This plate rides on a robot's cross carriage and carries the guide and drive of its lifting slide. Datum: carriage centre, seen from the front; (x,z) in mm, z up.

- Carriage, behind: M5 screws from the front (±50,±54); 5 mm dowels (25,±54), their holes reamed through both pieces once the bridge is squared.
- Rail 15 × 230: centre (6,28), six M3 at 40 pitch; side dowels, 4 mm, (−3.5,−52) (−3.5,108).
- Motor, behind: axis (−30,166), pilot 38.1, M4 on a 47.14 square.
- Idler: M4 (−28.1±6,−51) (−28.1±9,−76).
- Stops: M5 (41,−24) (41,141); 4 mm dowels (41,−36) (41,153).
- Sensor: M3 (−3.5,152) (15.5,152); lead hole 7 mm (6,169).
- Feeder bars, behind: M4 (±48,−70) (±48,118).
- Spring post: M6 (48.5,185). Cable hole: 11 mm (31,183).
- Side covers 117 apart: M3 at z −27, 88, 155, 177.
- End caps at z −88 and 195: M4 at x ±16.
- Slide with tool: 7.9 kg. The plate's own mass is accelerated.
- 300 a year.

Rail, motor, idler and stops must stay in line, so one flat plate carries them all. It fills the space between covers and caps, 283 × 117 mm, and is 10 mm thick. In 6061-T6 it weighs about 0.84 kg. Steel would weigh 2.4 kg, and the carriage has to accelerate it.

The thickness also suits the edges, where M3 and M4 threads for covers and caps run in the middle with 3 mm or more on either side. The carriage's M5 heads are sunk 5.5 mm, which leaves 4.5 mm under them.

I start from tooling plate, which moves little when cut. The rail's holes and its two side dowels are made from the front in one clamping, so the rail is pushed straight against them. The plate is then turned over for the motor's 38.2 mm bore. The edge threads follow in a jig. The carriage's dowel holes come last, reamed through plate and carriage together once the bridge is squared. They are two round holes 108 mm apart, and if each piece were reamed alone they could miss their dowels by a few hundredths.

CAD program (CadQuery, mm):

```python
"""Back plate. Seen from the front, x points up, y to the left and z toward you. The carriage's centre is at x = 677, y = 0, and the front face at z = 0."""

import math
import cadquery as cq

SIDES = (-1, 1)
PITCH = {3: 0.5, 4: 0.7, 5: 0.8, 6: 1, 8: 1.25, 10: 1.5}
CLEARANCE = {3: 3.4, 4: 4.5, 5: 5.5, 6: 6.6, 8: 9, 10: 11}
COUNTERBORE = {3: 6, 4: 8, 5: 9.5, 6: 11}
LEAD_IN = 0.5
PRESS = 0.02
SHEET = 1.5
RAILS = {9: (6.5, 20, 10, 20, 29, 15, 10, 3.5), 12: (8, 25, 13, 27, 35, 20, 15, 4.5), 15: (10, 40, 16, 32, 42, 25, 20, 4.5)}  # MGN: rail height, pitch, height over the block, its width, length, holes across and along, counterbore
SEAT_T, OVERRUN, RAIL_PIN = 10, 3, 4
NEMA23 = (56.4, 47.14, 38.1, 8)
BELT_PITCH = 3
CORD = 0.38
Z_TEETH = 16
IDLER_D = 18.34
SLIDE_BACK = 37
SLIDE_SCREWS = ((-22, -6), (-22, 6))
JACK_GAP = 6
JACK_T = 8
JACK_SCREW_V = 9
SENSOR_PITCH, SENSOR_GAP, SENSOR_LEAD = 19, 12, 17
DAMPER_L = 16
STOP_BLOCK = (10, 17, 34)
STOP_SCREW_U = -7
BEAM_Z = 677
CARRIAGE_SCREWS, CARRIAGE_PINS = [(u, v) for u in (-50, 50) for v in (-54, 54)], ((-25, -54), (-25, 54))
Z_COVER_W = 120
Z_COVER_Z = (583, 878)
Z_CAP_T = 6
PLATE_V = Z_COVER_W / 2 - SHEET
Z_COVER_SCREW_ZS = (650, 765)
Z_HOOD_SCREW_ZS = (832, 854)
Z_CAP_SCREW_X = 16
Z_RANGE = (-30, 70)
Z_RAIL_V = -6
Z_RAIL_U = 705
Z_RAIL_L = 230
Z_PIN_U = 80
Z_BELT_V = 30
Z_MOTOR_U = 843
Z_IDLER_U = 648
Z_DAMPER_V = -41
Z_SLIDE_U = (626, 736)
Z_ARM_U = 695
Z_WAY = (860, -31, 11)
SPRING_X = 48.5
SPRING_ZS = (651, 862)
POST_ZS = (607, 795)
BAR_SCREW_X = 48


def tapped(body, plane, points, m, depth):
    """Blind threads, drilled three pitches deeper."""
    r = (m - PITCH[m]) / 2
    drilled = depth + 3 * PITCH[m]
    tool = (
        cq.Workplane("XZ")
        .polyline([(0, 0), (m / 2, 0), (m / 2, -depth), (r, -depth), (r, -drilled), (0, -drilled - r / math.tan(math.radians(70)))])
        .close()
        .revolve(360, (0, 0), (0, 1))
        .val()
    )
    return body.copyWorkplane(cq.Workplane(plane)).pushPoints(points).cutEach(lambda loc: tool.moved(loc), True)


def square(pitch, at=(0, 0)):
    return [(at[0] + x * pitch / 2, at[1] + y * pitch / 2) for x in SIDES for y in SIDES]


def shifted(points, by):
    return [(x + by[0], y + by[1]) for x, y in points]


def pitch_r(teeth):
    return teeth * BELT_PITCH / (2 * math.pi)


def tip_r(teeth):
    return pitch_r(teeth) - CORD


def rail_holes(size, length, u, vs):
    count = int((length - 10) // RAILS[size][1]) + 1
    return [(u + (k - (count - 1) / 2) * RAILS[size][1], v) for v in vs for k in range(count)]


def sensor_holes(at):
    return [(at[0], at[1] + s * SENSOR_PITCH / 2) for s in SIDES]


def jack_holes(idler):
    return [(idler[0] - SLIDE_BACK - JACK_GAP - JACK_T / 2, idler[1] + s * JACK_SCREW_V) for s in SIDES]


def stop_holes(dampers, x):
    return [(u + way * (DAMPER_L + x), v) for u, v, way in dampers]


def rail_pins(size, v, us):
    """Two dowels that the master rail is pushed against."""
    return [(u, v + size / 2 + RAIL_PIN / 2) for u in us]


def feeder_bar_holes():
    return [(z, v) for z in POST_ZS for v in (-BAR_SCREW_X, BAR_SCREW_X)]


Z_HIGHEST = Z_SLIDE_U[1] + Z_RANGE[1] + OVERRUN
motor = (Z_MOTOR_U, Z_BELT_V)
idler = (Z_IDLER_U, Z_BELT_V + tip_r(Z_TEETH) - IDLER_D / 2)
sensor = (Z_HIGHEST + 8 + SENSOR_GAP, Z_RAIL_V)
pins = rail_pins(15, Z_RAIL_V, (Z_RAIL_U - Z_PIN_U, Z_RAIL_U + Z_PIN_U))
dampers = [(Z_ARM_U + Z_RANGE[0] - OVERRUN, Z_DAMPER_V, -1), (Z_HIGHEST, Z_DAMPER_V, 1)]

low, high = Z_COVER_Z[0] + Z_CAP_T, Z_COVER_Z[1] - Z_CAP_T
bore = NEMA23[2] + 0.1
dowel = RAIL_PIN - PRESS

# Plate, with the holes made from the front
plate = (
    cq.Workplane("XY")
    .moveTo((low + high) / 2, 0)
    .rect(high - low, 2 * PLATE_V)
    .extrude(-SEAT_T)
    .pushPoints(square(NEMA23[1], motor) + shifted(SLIDE_SCREWS, idler))
    .hole(4)
    .pushPoints(stop_holes(dampers, STOP_SCREW_U))
    .hole(5)
    .pushPoints(pins + stop_holes(dampers, STOP_BLOCK[0] / 2))
    .cskHole(dowel, dowel + 2 * LEAD_IN, 90)
    .pushPoints(sensor_holes(sensor))
    .hole(3)
    .pushPoints([(sensor[0] + SENSOR_LEAD, sensor[1])])
    .hole(7)
    .pushPoints(rail_holes(15, Z_RAIL_L, Z_RAIL_U, (Z_RAIL_V,)))
    .hole(3)
    .pushPoints(jack_holes(idler) + feeder_bar_holes())
    .hole(4)
    .pushPoints([(SPRING_ZS[1], -SPRING_X)])
    .hole(6)
    .pushPoints([Z_WAY[:2]])
    .hole(Z_WAY[2])
    .pushPoints([(BEAM_Z - v, u) for u, v in CARRIAGE_SCREWS])
    .cboreHole(CLEARANCE[5], COUNTERBORE[5], 5.5)
)

# Motor bore and carriage pins, from the back: here the local axes are y, x
plate = (
    plate.copyWorkplane(cq.Workplane("YX", origin=(0, 0, -SEAT_T)))
    .pushPoints([(Z_BELT_V, Z_MOTOR_U)])
    .cskHole(bore, bore + 2 * LEAD_IN, 90)
    .pushPoints([(u, BEAM_Z - v) for u, v in CARRIAGE_PINS])
    .cskHole(5, 5 + 2 * LEAD_IN, 90)
)

# Threads in the edges, for the cover, the hood and the caps
for s in SIDES:
    side = cq.Plane(origin=(0, s * PLATE_V, -SEAT_T / 2), xDir=(1, 0, 0), normal=(0, s, 0))
    plate = tapped(plate, side, [(u, 0) for u in Z_COVER_SCREW_ZS + Z_HOOD_SCREW_ZS], 3, 8)
for u, s in ((low, -1), (high, 1)):
    end = cq.Plane(origin=(u, 0, -SEAT_T / 2), xDir=(0, 1, 0), normal=(s, 0, 0))
    plate = tapped(plate, end, [(-Z_CAP_SCREW_X, 0), (Z_CAP_SCREW_X, 0)], 4, 7)

result = plate
```
